A horizontal steel sheet, 1.5 mm thick, carries sugar and stick feeders in the top of a vending machine. It sags between its edges and needs one stiffener on its upper face.

The stiffener runs front to back between a front frame and a rear wall whose facing surfaces are 511 mm apart. Take 100 N at mid-span as its share of the load; deflection should stay under 0.5 mm. From the cabinet's middle, the strip from x = 67 to 145 mm is free, and cables cross 25 mm above the sheet. Only at the rear wall does a cable grommet, from x = 93 to 127 mm, reach down to 19.5 mm above the sheet. Everything is welded mild steel and coated together afterwards. Indoor air, some damp. We build 1,200 machines a year, with one stiffener each.

Height is what stiffens a rib, and the cables allow 25 mm. I take a standard 20 mm square tube with a 1.5 mm wall, in S235 so that it welds to the sheet and takes the same coat. It stands at x = 70 to 90 mm, 3 mm beside the grommet; under the grommet it would be 0.5 mm too high.

Its second moment would be (20⁴ - 17⁴) / 12 = 6,370 mm⁴ with sharp corners; rounded by 2.5 mm outside and 1 mm inside, it has 5,950 mm⁴. With 100 N in the middle of 511 mm and free ends, it sags 100 x 511³ / (48 x 210,000 x 5,950) = 0.22 mm. A 100 mm wide strip of the bare sheet has only 28 mm⁴.

The tube is sawn square to 505 mm, which leaves 3 mm open at each end. The sheet, welded to frame and wall, carries the load across: 50 N at each end bends a 20 mm wide strip of it with only 50 x 3 / (20 x 1.5² / 6) = 20 N/mm². At 511 mm, the full distance between frame and rear wall, the tube would have no play: a cut 0.5 mm too long would hold the frame off by as much, and the butted ends would keep wash water in the tube before coating. It needs no holes or bends. Its flat underside lies on the sheet for stitch welds along both edges.

The model, in CadQuery:

```python
"""Ceiling rib, drawn about its own middle with its length along x; in the cabinet that length runs front to back."""

import cadquery as cq

SHEET = 1.5
FRAME_Y = 36
FRAME_T = 3
SHELL_Y = FRAME_Y + FRAME_T
LINER_Y = 550
RIB = 20
END_GAP = 3  # to frame and rear wall: play for the saw cut, and a way out for wash water

length = LINER_Y - SHELL_Y - 2 * END_GAP
side = RIB

outer = cq.Sketch().rect(side, side).vertices().fillet(2.5)
inner = cq.Sketch().rect(side - 2 * SHEET, side - 2 * SHEET).vertices().fillet(1)

bar = cq.Workplane("YZ", origin=(-length / 2, 0, 0)).placeSketch(outer).extrude(length)
bore = cq.Workplane("YZ", origin=(-length / 2, 0, 0)).placeSketch(inner).extrude(length)

result = bar.cut(bore)
```
